A spacer between the mounting plate and the first joint of a hand-set display arm. Datum: the arm's axis, on the mounting plate.

- The mounting plate is 195 mm square. Screw heads 18 mm across lie in it at (±85, 0) and (0, ±85).
- The plate has 8.1 mm dowel holes at (60.1, 60.1) and (-60.1, -60.1), which must stay open on the inside.
- The joint's disc, 200 mm across, is welded to the other end. It has 14 mm holes over the screw heads, through which a key must pass.
- The disc is to stand 80 to 120 mm off the plate.
- Both ends are welded from outside and need 5 mm for the bead.
- Bending moment 300 N m.
- Yearly need: 60.

The screws and dowels leave a narrow band for the wall. The heads begin 76 mm from the axis and the dowel holes end at 64.15 mm. A 140 mm square tube with a 5 mm wall fits between them: its outside is at 70 mm, which leaves 6 mm for the weld, and its inside at 65 mm. A 150 mm tube would leave 1 mm for the bead, and a 130 mm one would cover the dowel holes.

The holes for the key lie 8 mm clear of the wall, outside the box.

Strength is no question: 300 N m on 113,000 mm³ is under 3 MPa. So it is a plain length of S355 tube, sawn square at both ends to 96 mm, with nothing to machine.

The part in CadQuery (millimetres):

```python
"""Base box."""

import cadquery as cq

BOX, BOX_WALL, BOX_R, BOX_L = 140, 5, 10, 96
length = BOX_L
side = BOX
thickness = BOX_WALL
radius = BOX_R

inner = side - 2 * thickness

bore = cq.Workplane("XY").rect(inner, inner).extrude(length).edges("|Z").fillet(radius - thickness)

result = (
    cq.Workplane("XY")
    .rect(side, side)
    .extrude(length)
    .edges("|Z")
    .fillet(radius)
    .cut(bore)
)
```
